The plumbing bay of a water purifier needs a door over its whole side, 400 a year. Sizes are in mm from the cabinet's centre at floor level, x forward, the door's side at y = -250.

The cabinet's outline has its rear at x = -285 and corners of R55. The door lies between the rear panel's edge (y = -162), the front shell (x = 192), the base (z = 82) and the cap (z = 1,177).

It swings 120° about an upright axis at x = -296, y = -163.5. The hinges' M4 screws sit at y = -184.5, z = 138, 178, 1,082 and 1,122, with bars 20 mm wide behind them. Two magnetic catches of 15 N touch its inner face at x = 177, z = 210 and 1,050.

A moulded finger pocket sits behind the front edge at z = 630. Its opening is 27 mm deep, 220 mm high inside and 252 mm at the edge. Opening may take 40 N.

Pumps warm the bay, and air leaves through 14 cm² of slots near the top. An earth wire with an M5 ring is attached. The outside is wiped daily with 70% ethanol.

Magnets hold this door, so its skin should be steel. I use 1.2 mm DC01, punched in a turret, bent, rolled and powder coated. It weighs about 0.55 x 1.09 m x 9.4 kg/m² = 5.6 kg; 2 mm sheet would bring 9.4 kg.

The door wraps round the R55 rear corner and ends 3 mm from the rear panel. Behind the curve 30 mm stay flat, enough for the 20 mm hinge bars. Flanges 15 mm wide stiffen the front, top and bottom edges. Those at top and bottom end 6 mm before the curve, since they can't be folded round it.

Fingers pull 458 mm from the hinge axis and the magnets 473 mm, so the door lets go at 2 x 15 x 473 / 458 = 31 N. The notch for the pocket cuts through the front flange too.

Low down, 234 holes of 4 mm let in air. Their 29 cm² is twice the area of the outlet slots, and one hole size suits the punch. Long edges and the holes' outer mouths are broken 0.2 mm for the hand that wipes them.

CAD program (build123d, mm):

```python
"""Left door."""

from build123d import *

FRONT = 285
SIDE = 250
CORNER = 55
REAR = -FRONT
SKIN_T = 1.2
FLANGE = 20
RELIEF = 6  # flanges stop so far short of a corner
EDGE_BREAK = 0.2  # on the cut edges of the outer panels
REAR_HALF = 162
BULK_X = 190
CAP_Z = 1177
DOOR_Z, DOOR_EDGE, DOOR_FLANGE = (85, CAP_Z - 2), 165, 15
DOOR_MID = sum(DOOR_Z) / 2
VENT_D, VENT_PITCH, VENT_ROW, VENT_ROWS, VENT_FIRST = 4, 20.7, 18, 13, (-192, 110)
NOTCH_W, NOTCH_HALF, NOTCH_MOUTH = 27, 110, 126
GRIP_GAP = 3
HINGE_SCREWS = (21, 20)
HINGE_Y = (REAR_HALF + DOOR_EDGE) / 2
HINGE_Z = (DOOR_MID - 472, DOOR_MID + 472)
DOOR_STUD = (182, DOOR_MID - 70)
X = Vector(1, 0, 0)
Y = Vector(0, 1, 0)
HINGE_HOLES = [z + s * HINGE_SCREWS[1] for z in HINGE_Z for s in (-1, 1)]
VENTS = [(VENT_FIRST[0] + (k + row % 2 / 2) * VENT_PITCH, VENT_FIRST[1] + row * VENT_PITCH / 2) for row in range(VENT_ROWS) for k in range(VENT_ROW)]


def rod(d, start, end):
    way = Vector(end) - Vector(start)
    return Solid.make_cylinder(d / 2, way.length, Plane(start, z_dir=way))


def folded(plane, span, t, points, radii=None):
    """Bent sheet: its outer face runs through the points, with the metal on the left."""
    with BuildPart() as part:
        with BuildSketch(plane.offset(span[0])):
            with BuildLine():
                FilletPolyline(*points, radius=radii or 2 * t)
                offset(amount=t, side=Side.LEFT)
            make_face()
        extrude(amount=span[1] - span[0], dir=plane.z_dir)
    return part.part


def deburred(panel, edge, above=0, mouths=()):
    """Breaks the long cut edges on both faces, and the mouths of holes that a hand meets; the blank is brushed before it is bent."""
    rim = [e for e in panel.edges() if e.length > FLANGE + 1 and not e.is_closed and e.center().Z > above]
    return panel.chamfer(edge, None, [*rim, *mouths]) if edge else panel


def holes(plane, d, points, deep=4):
    return [rod(d, plane.from_local_coords((u, v, -deep)), plane.from_local_coords((u, v, deep))) for u, v in points]


def cut(*solids):
    add(list(solids), mode=Mode.SUBTRACT)


ACROSS = Plane((0, 0, 0), X, -Y)  # x and z on the cabinet's middle plane, facing the door
edge = EDGE_BREAK

r, lip, (low, high) = 2 * SKIN_T, DOOR_FLANGE - SIDE, DOOR_Z
with BuildPart() as part:
    add(folded(Plane.XY, (low + r, high - r), SKIN_T, [(REAR, -DOOR_EDGE), (REAR, -SIDE), (BULK_X, -SIDE), (BULK_X, lip)], [CORNER, r]))
    add(folded(Plane.YZ, (REAR + CORNER + RELIEF, BULK_X - RELIEF), SKIN_T, [(lip, high), (-SIDE, high), (-SIDE, low), (lip, low)]))
    with BuildSketch(ACROSS.offset(SIDE)), Locations((BULK_X, DOOR_MID)):
        half = [(-NOTCH_W, NOTCH_HALF), (-GRIP_GAP - 1, NOTCH_MOUTH), (1, NOTCH_MOUTH)]
        Polygon(*[(x, -z) for x, z in half], *half[::-1], align=None)
    extrude(amount=-DOOR_FLANGE, mode=Mode.SUBTRACT)
    cut(*holes(ACROSS.offset(SIDE), VENT_D, VENTS), *holes(Plane.YZ.offset(REAR), 4.5, [(-HINGE_Y - HINGE_SCREWS[0], z) for z in HINGE_HOLES]),
        *holes(Plane.YZ.offset(REAR), 5, [(-DOOR_STUD[0], DOOR_STUD[1])]))

result = deburred(part.part, edge, mouths=part.edges().filter_by(lambda e: e.is_closed).group_by(Axis.Y)[0])
```
